Two cables leave a motor's side near its back end, and this part covers the exit and clamps their rubber grip. Datum: its front foot on the motor's side surface; x runs back, z outward; mm.
- Motor's side: flat and 39 wide; from x 11 it lies 0.5 lower. The motor ends at x 32, and nothing may stand out behind it.
- Threads: M2.5 at x 20 and 26, y ±12; pan heads 5 across, 2.1 high.
- Cables: 6 across, 9.5 apart, leaving forward at z 6. Their wires come out of an opening 18 wide behind x 11.
- Rubber grip: 27 wide, from x 2.2 to 15.1, its top at z 10.7 when free; it must be pressed to 9.8. Its front slants back to x 7.7 at the top, and beside the middle 15.4 the top slopes down to z 8.8 at the sides.
- Height available: 15.
- Cable pull: 60 N each, taken by the front wall.
- Up to 90 °C; users see and touch it.
- 30,000 a year.

The pressed grip sets the height: 9.8 plus a 2 mm roof makes 11.8, inside the 15 allowed. Glass-filled nylon keeps the roof stiff against the rubber at 90 °C, and moulding gives walls, pockets and mouths in one shot.

The hood is 33 wide and 32 long, flush with the motor's end. Its front slants back, so a pulled grip is wedged down onto the motor's side. Two 6.5 mouths let the cables out with 0.25 of room all round; one slide in the mould forms both.

The four screws sit behind the grip in two long pockets, which sink the heads to a floor at z 2.5, 3 thick. Between the pockets a channel 15.4 wide leads the wires forward to the grip.

The rim is stepped by 0.5 at x 11.1 to follow the motor's side. Side walls and pockets have 1° of draft.

The model, in build123d:

```python
"""Hood."""

from build123d import *

REAR_L = 11
COVER_L = 21
DRAFT = 1
M25_CLEAR = 2.9
MOUTH_D, CABLE_PITCH, CABLE_H = 6.5, 9.5, 6
HOOD_SEAT = 0.5
HOOD_W, HOOD_H, HOOD_L = 33, 11.8, REAR_L + COVER_L
HOOD_TOP_W, HOOD_SIDE_H, HOOD_BACK_H, HOOD_SLANT = 16, 9, 5, 6
HOOD_WALL = 2
HOOD_SCREW_X = (20, 26)
HOOD_SCREW_Y = 12
HOOD_FLOOR, HOOD_POCKET_R = 2.5, 2.7
CHAMBER_L, CHANNEL_W = HOOD_SCREW_X[0] - HOOD_POCKET_R - HOOD_WALL, 15.4
HOOD_SCREWS = [(x, side * HOOD_SCREW_Y) for x in HOOD_SCREW_X for side in (-1, 1)]


def drafted(outline, amount, angle, z=0):
    """The outline extruded from height z; its walls lean inward by the angle on the way."""
    with BuildPart() as prism:
        extrude(Plane.XY.offset(z) * outline, amount, dir=(0, 0, 1))
        walls = [face for face in prism.faces() if abs(face.normal_at().Z) < 0.1]
        draft(walls, Plane.XY.offset(z), angle if amount > 0 else -angle)
    return prism.part


def hood_form(wall=0):
    """The hood's faceted solid, or with a wall the room in it. x runs back from its front foot, z out from the motor's side."""
    half, slant = HOOD_W / 2, HOOD_SLANT / HOOD_H
    with BuildPart() as form:
        with BuildSketch(mode=Mode.PRIVATE) as plan:
            Polygon((-5, -half), (HOOD_L, -half), (HOOD_L, half), (-5, half), align=None)
            if wall:
                offset(amount=-wall, kind=Kind.INTERSECTION)
        add(drafted(plan.sketch, HOOD_H + HOOD_SEAT, DRAFT, -HOOD_SEAT))
        with BuildSketch(Plane.XZ):
            Polygon((-5 * slant, -5), (HOOD_L + 5, -5), (HOOD_L + 5, HOOD_BACK_H - 5 * (HOOD_H - HOOD_BACK_H) / HOOD_SLANT), (HOOD_L - HOOD_SLANT, HOOD_H), (HOOD_SLANT, HOOD_H), align=None)
            if wall:
                offset(amount=-wall, kind=Kind.INTERSECTION)
        extrude(amount=HOOD_W, both=True, mode=Mode.INTERSECT)
        with BuildSketch(Plane.YZ):
            eave = HOOD_SIDE_H - 5 * (HOOD_H - HOOD_SIDE_H) / (half - HOOD_TOP_W / 2)
            Polygon((-half - 5, -5), (half + 5, -5), (half + 5, eave), (HOOD_TOP_W / 2, HOOD_H), (-HOOD_TOP_W / 2, HOOD_H), (-half - 5, eave), align=None)
            if wall:
                offset(amount=-wall, kind=Kind.INTERSECTION)
        extrude(amount=2 * HOOD_L, both=True, mode=Mode.INTERSECT)
    return form.part


def hood_room():
    """A chamber for the strain relief, and a channel between the screw pockets."""
    form = hood_form(HOOD_WALL)
    with BuildPart() as room:
        add(form)
        with BuildSketch(mode=Mode.PRIVATE) as sides:
            with Locations((CHAMBER_L, 0)), GridLocations(0, CHANNEL_W + HOOD_W, 1, 2):
                RectangleRounded(HOOD_L, HOOD_W, HOOD_POCKET_R, align=(Align.MIN, Align.CENTER))
        add([drafted(face, HOOD_H, -DRAFT, -HOOD_SEAT) for face in sides.faces()], mode=Mode.SUBTRACT)
    return room.part


def cable_bores(d, length):
    with BuildPart() as bores:
        with BuildSketch(Plane.YZ):
            with Locations((0, CABLE_H)), GridLocations(CABLE_PITCH, 0, 2, 1):
                Circle(d / 2)
        extrude(amount=length)
    return bores.part


form, room, mouths = hood_form(), hood_room(), cable_bores(MOUTH_D, HOOD_SLANT + HOOD_WALL)
with BuildPart() as hood:
    add(form)
    add(room, mode=Mode.SUBTRACT)
    with Locations((REAR_L + 0.1, 0)):  # up to here the rim ends at z 0, on the higher part of the motor's side
        Box(HOOD_L, 2 * HOOD_W, 2 * HOOD_SEAT, align=(Align.MAX, Align.CENTER, Align.MAX), mode=Mode.SUBTRACT)
    with BuildSketch(mode=Mode.PRIVATE) as pockets:
        with Locations((sum(HOOD_SCREW_X) / 2, 0)), GridLocations(0, 2 * HOOD_SCREW_Y, 1, 2):
            SlotCenterToCenter(HOOD_SCREW_X[1] - HOOD_SCREW_X[0], 2 * HOOD_POCKET_R)
    add([drafted(face, HOOD_H, -DRAFT, HOOD_FLOOR) for face in pockets.faces()], mode=Mode.SUBTRACT)
    with Locations(*HOOD_SCREWS):
        Hole(M25_CLEAR / 2)
    add(mouths, mode=Mode.SUBTRACT)

result = hood.part
```
